When a drone lands hard, the mount of one leg pair pushes 250 N up and brings a moment of 50 N m into its hub, which is only two 2 mm sheet plates with 36 mm between them. This part stands between the plates and makes both of them share that moment. With x measured outward from the hub's centre, the mount's four M3 screws come up through the lower plate at x 88 and 103, y ±12, and reach 6 mm past it. A circuit board ends at x 58 and an arm's strain relief begins at x 115. The arm's three leads, up to 3.4 mm thick, have to pass along x at mid-height. Two per aircraft, 300 a year.

Taken by both plates, whose middles are 38 mm apart, 50 N m becomes a pair of forces of about 1,300 N in their planes. A 2 mm plate is stiff in that direction and weak in bending.

I mill a block from 6061-T6, 36 mm long, 31 mm wide and 36 mm high, so it fills the gap. Its outer end at x 108 gives the mount something to tip against. The two inner screws then pull with about 250 × 186 / 20 / 2 = 1,160 N each, on 6 mm of engaged thread.

Four more M3 threads hold the upper plate. They lie at x 76 and 103, in the solid ends of the side walls, and each carries about 330 N in shear.

A tunnel 17 mm wide and 27 mm high lets the leads through and leaves side walls of 7 mm. A window in each wall saves weight. It starts 1.5 mm above the lower threads.

CAD program (FreeCAD, mm):

```python
"""Leg brace. Stands between the hub plates over a leg mount, and turns the leg's moment into shear in both. The arm's leads run through it."""

import FreeCAD as App
import Part
from FreeCAD import Vector

PLATE_TAP = 8
HUB_GAP = 36
MOUNT_SCREW_X = (88, 103)
MOUNT_SCREW_Y = 12
BRACE_X, BRACE_W, BRACE_WALL, BRACE_RAIL, BRACE_SCREW_X = (72, 108), 31, 7, 4.5, (76, 103)


def rounded_box(x, y, z, axis, r):
    """A box over the ranges x, y and z, with its edges along axis rounded."""
    box = Part.makeBox(x[1] - x[0], y[1] - y[0], z[1] - z[0], Vector(x[0], y[0], z[0]))
    edges = [e for e in box.Edges if abs(e.tangentAt(e.FirstParameter).dot(axis)) > 0.99]
    return box.makeFillet(r, edges)


MOUNT_SCREWS, BRACE_SCREWS = ([(x, y) for x in xs for y in (-MOUNT_SCREW_Y, MOUNT_SCREW_Y)] for xs in (MOUNT_SCREW_X, BRACE_SCREW_X))

(x0, x1), half = BRACE_X, BRACE_W / 2
brace = Part.makeBox(x1 - x0, BRACE_W, HUB_GAP, Vector(x0, -half, 0))
brace = brace.cut(rounded_box((x0, x1), (BRACE_WALL - half, half - BRACE_WALL), (BRACE_RAIL, HUB_GAP - BRACE_RAIL), Vector(1, 0, 0), 4.2))
brace = brace.cut(rounded_box((x0 + 8, x1 - 9), (-half, half), (PLATE_TAP + 1.5, HUB_GAP - BRACE_RAIL - 2), Vector(0, 1, 0), 4.2))
for x, y in MOUNT_SCREWS:
    brace = brace.cut(Part.makeCylinder(3 / 2, PLATE_TAP, Vector(x, y, 0)))
for x, y in BRACE_SCREWS:
    brace = brace.cut(Part.makeCylinder(3 / 2, PLATE_TAP, Vector(x, y, HUB_GAP - PLATE_TAP)))

result = brace
Part.show(result)
```
